A motor's front ball bearing has to be held in its shield against 800 N of thrust toward the rear. Take the rear face of its outer ring as datum: that face is flat between diameters of 67 and 77 mm, and the shield around it stops 0.3 mm short. Three M6 screws come through the shield from the front on a 112 mm circle, evenly spaced, and end 6.5 mm behind the datum. They are tightened to 3 N m, and no tool can reach behind them. A 48 mm shaft collar turns inside, the surrounding housing has a 168 mm bore, and the windings begin 8 mm behind the datum. 3,000 a year, running warm and dry.

With no tool behind the screws, the part must be its own nut. A flat ring of S235, laser-cut and tapped M6 in three places, does that. At 6.35 mm thick it gives about one diameter of thread and stays clear of the windings.

The 70 mm bore covers the bearing ring from 70 to 77 mm and clears the shaft's collar. The 130 mm outside leaves 6 mm of metal beyond each thread.

At 3 N m a screw pulls about 3 / (0.2 × 0.006) = 2,500 N, so the three clamp with 7,500 N against 800 N of thrust. The screws pull 17.5 mm outside the ring's edge and try to dish the plate: 3 × 2,500 × 17.5 / 2π = 20,900 N mm. On the section through a hole that is roughly 130 MPa, safe for this steel. I estimate that the plate dishes by about 0.2 mm, inside the nominal 0.3 mm gap. Bearing rings may be up to 0.12 mm narrower; on such a ring the plate's rim may just touch the shield, but the ring is gripped by then. Zinc plating keeps off rust.

The part in CadQuery (millimetres):

```python
"""Bearing retainer."""

import cadquery as cq

RETAINER_PCD = 112
RETAINER_ANGLE = 90
RETAINER_D, RETAINER_ID, RETAINER_T = 130, 70, 6.35

plate = (
    cq.Workplane("XY")
    .circle(RETAINER_D / 2)
    .circle(RETAINER_ID / 2)
    .extrude(RETAINER_T)
    .cut(
        cq.Workplane("XY")
        .polarArray(RETAINER_PCD / 2, RETAINER_ANGLE, 360, 3)
        .circle(6 / 2)
        .extrude(RETAINER_T)
    )
)

result = plate
```
